- Closes the motor end of a robot gearbox, and carries the rear bearing of its hollow input shaft.
- Heights are from the plate's outer face, inward.
- Gear housing: face at 8 mm, bore 90 mm and 7.5 mm deep, O-ring 90 × 1.5 at its mouth, six M4 threads 7.5 mm deep on 102 mm.
- Bearing: 85 mm outside, 7 mm wide, from 6.3 to 13.3 mm. A wave washer, 84.4 by 79.4 mm, needs 1.5 mm behind it and pushes with 150 N.
- Shaft seal: 78 mm outside, 4 mm wide, fitted from outside last of all. The shaft is 68 mm there.
- The arm's opening round the plate is 112 mm.
- The shaft must run true to the housing's bore at 4,800 rpm, with welding dust outside.
- Make 5,000 a year.

The shaft's accuracy depends on two diameters here: the pilot in the housing and the bearing's seat. Both are ground in one chucking. The rest is a simple ductile iron casting, turned.

The pilot is 89.99 mm and 5.5 mm long, with the 85 mm seat inside it, which leaves a 2.5 mm wall. A relief groove at the seat's floor lets the wheel run out. The floor lies 4.8 mm from the outer face, exactly 1.5 mm behind the bearing, and so sets the washer's fitted height.

From outside, the seal goes 4 mm deep against a lip with a 75 mm bore. The lip is only 0.8 mm thick, but the washer presses outside it, on the full 4.8 mm of iron.

The flange is 110 mm across and 4 mm thick. Six screws share the 150 N, 25 N each, which is little for M4.

CAD program (CadQuery, mm):

```python
"""Rear plate. Its outer face lies on z = 0, and z rises inward.

PLATE_Z, SPLINE_Z, REAR_BEARING_Z and WASHER_Z are heights above the input shaft's rear end, which stands 5.5 out of the plate.
"""

import cadquery as cq

BREAK = 0.3  # chamfer of plain edges
LEAD_IN = 0.5  # chamfer of pilots and seats
ROOT = 0.5  # radius in turned corners
RELIEF_W, RELIEF_DEPTH = 1.1, 0.25  # groove beside a ground face
PILOT_PLAY = 0.01  # both faces ground, so that the shaft runs true in the gear housing
CLEARANCE = {4: 4.5, 5: 5.5}
PLATE_Z = 5.5  # outer face of the rear plate
SPLINE_Z = 13.5  # rear plate against the gear housing
REAR_BEARING, REAR_BEARING_Z = (70, 85, 7, 4, 36), 11.8  # 6714
WASHER_FITTED = 1.5
WASHER_Z = REAR_BEARING_Z - WASHER_FITTED
PLATE_D, PLATE_T, PLATE_H, HUB_D, PLATE_PILOT_D, PLATE_LIP_D = 110, 4, 13.5, 90, 90, 75
REAR_PCD = 102
REAR_N = 6
REAR_M = 4
INPUT_SEAL = (68, 78, 4)

face, floor = SPLINE_Z - PLATE_Z, WASHER_Z - PLATE_Z
pilot_d, back = PLATE_PILOT_D - PILOT_PLAY, face - PLATE_T
seat_d, (_, seal_d, seal_w) = REAR_BEARING[1], INPUT_SEAL

plate = (
    cq.Workplane("XZ")
    # hub
    .moveTo(seal_d / 2 + LEAD_IN, 0)
    .lineTo(HUB_D / 2 - LEAD_IN, 0)
    .lineTo(HUB_D / 2, LEAD_IN)
    .lineTo(HUB_D / 2, back - ROOT)
    .tangentArcPoint((ROOT, ROOT))
    # flange
    .lineTo(PLATE_D / 2 - LEAD_IN, back)
    .lineTo(PLATE_D / 2, back + LEAD_IN)
    .lineTo(PLATE_D / 2, face - BREAK)
    .lineTo(PLATE_D / 2 - BREAK, face)
    .lineTo(pilot_d / 2 + ROOT, face)
    .tangentArcPoint((-ROOT, ROOT))
    # pilot
    .lineTo(pilot_d / 2, PLATE_H - LEAD_IN)
    .lineTo(pilot_d / 2 - LEAD_IN, PLATE_H)
    # bearing seat and its relief
    .lineTo(seat_d / 2 + LEAD_IN, PLATE_H)
    .lineTo(seat_d / 2, PLATE_H - LEAD_IN)
    .lineTo(seat_d / 2, floor + RELIEF_W)
    .lineTo(seat_d / 2 + RELIEF_DEPTH, floor + RELIEF_W)
    .lineTo(seat_d / 2 + RELIEF_DEPTH, floor)
    # lip and seal seat
    .lineTo(PLATE_LIP_D / 2, floor)
    .lineTo(PLATE_LIP_D / 2, seal_w)
    .lineTo(seal_d / 2 - ROOT, seal_w)
    .tangentArcPoint((ROOT, -ROOT))
    .lineTo(seal_d / 2, LEAD_IN)
    .close()
    .revolve(360, (0, 0, 0), (0, 1, 0))
)

screw_holes = (
    cq.Workplane("XY", origin=(0, 0, face))
    .polarArray(REAR_PCD / 2, 0, 360, REAR_N)
    .circle(CLEARANCE[REAR_M] / 2)
    .extrude(-PLATE_T)
)

result = plate.cut(screw_holes)
```
